A scissor lift's lower track rollers run on top of the base frame. With the load at one end of the deck they try to lift, so a rail is bolted above each of them. We need the post under each end of that rail.

Datum: the top of the base member, 76 mm wide, at mid-run. The roller is 100 mm in diameter, and its centre travels 309 mm to each side. The rail is 25.4 mm wide, 38.1 mm high and 846 mm long, with holes for M12 x 60 bolts 404 mm either side of the datum. It must sit as close over the roller as free rolling allows.

Pull: up to 7 kN upward on one post. Wood dust, painted. 960 a year.

Height is the size that matters. The post is 100.3 mm tall, so the rail clears the 100 mm roller by 0.3 mm: it rolls freely, but can hardly lift before it is held.

In plan it is 25.4 x 38.1 mm, as wide as the rail and ending flush with it. Its inner face is 385 mm from mid-run, and the roller's rim gets to 359 mm, which leaves 26 mm.

This is a stock bar size, so the post is sawn from S355 bar, a steel that welds well to the base. A saw cut can stray by as much as the 0.3 mm of clearance, and a short post would pinch the roller. So the post is sawn 1 mm too long, and its ends are milled to 100.3 mm, +0.1 / 0. The only other machining is a blind M12 thread in the top, 25 mm deep, with room for the tap below; the bolt enters it by 22 mm. At 7 kN the bolt sees 7,000 / 84 = 83 MPa, and the post round the thread about 8 MPa.

The part in CadQuery (millimetres):

```python
"""Hold-down post. The origin is the middle of its foot, on the base member, 404 mm along the run from the brief's datum. x is across the run, y along it, z up."""

import cadquery as cq

PITCH = {4: 0.7, 5: 0.8, 6: 1.0, 8: 1.25, 10: 1.5, 12: 1.75, 16: 2.0, 20: 2.5}
WHEEL_D = 100
KEEPER_H = WHEEL_D + 0.3
HOLD_BAR = (25.4, 38.1)


def blind_tap(d, depth, z):
    """Blind tapped hole: the thread, three pitches more of tap drill, and the drill's point."""
    core, deep = round(d - PITCH[d] + 0.01, 1), depth + 3 * PITCH[d]
    return (
        cq.Workplane("XZ", origin=(0, 0, z))
        .polyline([
            (0, 0),
            (d / 2, 0),
            (d / 2, -depth),
            (core / 2, -depth),
            (core / 2, -deep),
            (0, -deep - 0.3 * core),
        ])
        .close()
        .revolve(360, (0, 0, 0), (0, 1, 0))
    )


result = (
    cq.Workplane("XY")
    .rect(*HOLD_BAR)
    .extrude(KEEPER_H)
    .cut(blind_tap(12, 25, KEEPER_H))
)
```
